The headshell carries the cartridge at the end of a turntable's arm and comes off with it. The user also lifts the arm by it, with one finger from the right.

Datum: the plug's axis, at the shell's rear face. The plug's tail is 6.95 mm across and enters 7 mm, with a flat on its underside 3.1 mm below the axis. Four pins stick out 3 mm beyond it, and short wires run from them to the cartridge's pins, whose tips are 23 mm from the rear face.

The cartridge's top lies 3.7 mm above the axis. Two M2.5 screws, 12.7 mm apart, hold it, nominally 38 mm from the rear face. The stylus is then at 47.5 mm and 13.5 mm below the axis, and must be adjustable by 2.5 mm either way. Keep it light, since the stylus has to move it. 20,000 a year.

Light, stiff and full of small shapes: that suits a die-casting in A380 aluminium, painted, of about 8 g.

The cartridge hangs under a plate 2.8 mm thick, 21 mm wide and 51 mm long, narrowing to 13 mm at the neck. Two slots, 2.9 mm wide and 8.5 mm long, give the screws 2.9 mm of travel either way. Wider slots above them sink the heads by 1.5 mm and leave 1.3 mm of metal to clamp.

At the rear a block holds the plug's tail in a 7 mm bore, drilled after casting. An M2 set screw from below bears on the flat, so the plug can neither turn nor slip. Ahead of the block the neck is hollow and open underneath. The wires run there between two cheeks that slope away toward the cartridge.

The finger lift is cast on: an arch 3 mm wide and 1.6 mm thick, reaching 28.5 mm to the right of the axis.

The part in FreeCAD (millimetres):

```python
"""Headshell. Its origin lies on the plug's axis, at the rear face."""

import math

import FreeCAD as App
import Part
from FreeCAD import Vector

SHELL_TOP, SHELL_SEAT, SHELL_L, SHELL_W, NECK_W, NECK_L = 6.5, 3.7, 51, 21, 13, 23
CARTRIDGE_X = (-6.35, 6.35)
CARTRIDGE_Y = -38

FINGER_ARCH, FINGER_Y, FINGER_W = [(SHELL_W / 2 - 1, SHELL_SEAT), (20, 6.8), (28.5, SHELL_SEAT)], -29, 3
SHELL_BLOCK, SHELL_BORE = 7, 7


def polygon_face(points):
    return Part.Face(Part.makePolygon(points + points[:1]))


def tapered(outline, radii, z, height, taper):
    """Solid on a counterclockwise outline at z, its walls leaning inwards by taper degrees."""
    up = Vector(0, 0, 1)
    rise = Vector(0, 0, height)
    inset = abs(height) * math.tan(math.radians(taper))
    corners = [Vector(x, y, z) for x, y in outline]

    posts = []
    for i, (corner, radius) in enumerate(zip(corners, radii)):
        before = (corner - corners[i - 1]).normalize()
        after = (corners[(i + 1) % len(corners)] - corner).normalize()
        n1, n2 = before.cross(up), after.cross(up)
        mitre = (n1 + n2) * (1 / (1 + n1.dot(n2)))
        if radius == 0:
            post = (corner, corner - mitre * inset + rise)
            posts.append((post, post, []))
            continue
        # a hollow corner has its centre outside the outline
        side = 1 if before.cross(after).z > 0 else -1
        r = side * radius
        centre = corner - mitre * r
        first, last = [(centre + n * r, centre + n * (r - inset) + rise) for n in (n1, n2)]
        turn = math.degrees(before.getAngle(after))
        bend = Part.makeLine(*first).revolve(centre, up * side, turn)
        posts.append((first, last, [bend]))

    # walls in order around the outline, so that their rims join up
    walls = []
    for i, (first, _, bend) in enumerate(posts):
        last = posts[i - 1][1]
        walls.append(polygon_face([last[0], first[0], first[1], last[1]]))
        walls.extend(bend)

    caps = []
    for level in (z, z + height):
        rim = [e for wall in walls for e in wall.Edges if abs(e.CenterOfMass.z - level) < 1e-6]
        caps.append(Part.Face(Part.Wire(rim)))

    skin = Part.makeShell(walls + caps)
    skin.sewShape()
    return Part.makeSolid(skin)


def tapered_block(width, length, y, z, height, taper):
    w, n = width / 2, length / 2
    outline = [(-w, y - n), (w, y - n), (w, y + n), (-w, y + n)]
    return tapered(outline, [0] * 4, z, height, taper)


def tapered_slot(x, y, length, width, depth, taper):
    """Slot along Y, sunk from the top of the shell."""
    r, reach = width / 2, (length - width) / 2
    r_floor = r - depth * math.tan(math.radians(taper))
    floor = SHELL_TOP - depth
    middle = polygon_face([
        Vector(x - r_floor, y - reach, floor),
        Vector(x + r_floor, y - reach, floor),
        Vector(x + r, y - reach, SHELL_TOP),
        Vector(x - r, y - reach, SHELL_TOP),
    ]).extrude(Vector(0, 2 * reach, 0))
    ends = [Part.makeCone(r_floor, r, depth, Vector(x, y + dy, floor)) for dy in (-reach, reach)]
    return middle.multiFuse(ends)


def headshell_blank():
    w, n = SHELL_W / 2, NECK_W / 2
    half = [(w - 0.3, -SHELL_L), (w, -NECK_L - 3), (n, -NECK_L), (n, 0)]
    outline = half + [(-x, y) for x, y in half[::-1]]
    radii = [1.5 if y < 0 else 0 for x, y in outline]
    shell = tapered(outline, radii, SHELL_SEAT, SHELL_TOP - SHELL_SEAT, 2)

    # the nose falls away
    nose = polygon_face([
        Vector(-w, -SHELL_L - 1, SHELL_TOP - 1.2),
        Vector(-w, -SHELL_L + 7, SHELL_TOP),
        Vector(-w, -SHELL_L - 1, SHELL_TOP),
    ]).extrude(Vector(2 * w, 0, 0))
    shell = shell.cut(nose)

    cheeks = tapered_block(NECK_W, NECK_L - 2, -(NECK_L - 2) / 2, SHELL_SEAT, -SHELL_TOP - SHELL_SEAT, 1.5)
    slope = polygon_face([
        Vector(-NECK_W, -SHELL_BLOCK, -SHELL_TOP),
        Vector(-NECK_W, -SHELL_BLOCK - 15, -SHELL_TOP + 0.8 * 15),
        Vector(-NECK_W, -SHELL_BLOCK - 15, -SHELL_TOP),
    ]).extrude(Vector(2 * NECK_W, 0, 0))
    shell = shell.fuse(cheeks.cut(slope))

    hollow = tapered_block(
        NECK_W - 3, NECK_L - 6, -SHELL_BLOCK + 0.5 - (NECK_L - 6) / 2, -SHELL_TOP, 2 * SHELL_TOP - 1.6, 3
    )
    shell = shell.cut(hollow)

    y = FINGER_Y - FINGER_W / 2
    under = [Vector(x, y, z) for x, z in FINGER_ARCH]
    over = [Vector(x - 0.1 * k, y, z + 1.6) for k, (x, z) in enumerate(FINGER_ARCH)]
    finger = Part.Face(Part.Wire([
        Part.Arc(*under).toShape(),
        Part.makeLine(under[2], over[2]),
        Part.Arc(*over[::-1]).toShape(),
        Part.makeLine(over[0], under[0]),
    ])).extrude(Vector(0, FINGER_W, 0))
    shell = shell.fuse(finger)

    for depth, length, width in ((1.5, 11.5, 5.5), (SHELL_TOP - SHELL_SEAT, 8.5, 2.9)):
        for x in CARTRIDGE_X:
            shell = shell.cut(tapered_slot(x, CARTRIDGE_Y, length, width, depth, 2))
    return shell


bore = Part.makeCylinder(SHELL_BORE / 2, SHELL_BLOCK + 1, Vector(0, 0, 0), Vector(0, -1, 0))
# M2, for the set screw on the plug's flat
set_screw = Part.makeCylinder(2 / 2, SHELL_TOP, Vector(0, -SHELL_BLOCK / 2, -SHELL_TOP))

result = headshell_blank().cut(bore).cut(set_screw).removeSplitter()
Part.show(result)
```
